- Carries 5 W from a chip's flat metal lid, 20 x 20 mm, into an aluminium heat sink above it.
- Two springs press the sink down with 20 N in all; the gap then settles at 0.4 mm.
- Neither face is perfectly flat or parallel.
- Temperature drop across the gap: at most 3 K.
- The sink comes off for repair by hand, without heat.
- It is fitted to the sink before the sink is laid on the chip, and must stay there when turned over.
- Lid temperature up to 100 °C, for five years.
- 200,000 a year.

Grease would conduct better but does not fill 0.4 mm reliably, and glue would stop the sink coming off. A soft silicone pad with ceramic filler, 3 W/mK, does both jobs.

It covers the lid, 20 x 20 mm, but for the tips of its corners. At 0.4 mm the drop is 5 x 0.0004 / (3 x 0.0004) = 1.7 K, within the 3 K. The free thickness is 0.5 mm, so the pad is squeezed by a fifth and follows uneven faces. The springs give 20 / 400 = 0.05 MPa, which calls for a very soft grade, about 40 Shore 00.

One face is adhesive and holds the pad to the sink during assembly. The outline is cut on a steel-rule die, with 1 mm corner radii that suit a bent rule.

The part in CadQuery (millimetres):

```python
"""Thermal pad."""

import cadquery as cq

CHIP_LID = 20
PAD_T = 0.5
PAD_R = 1

result = (
    cq.Workplane("XY")
    .rect(CHIP_LID, CHIP_LID)
    .extrude(PAD_T)
    .edges("|Z")
    .fillet(PAD_R)
)
```
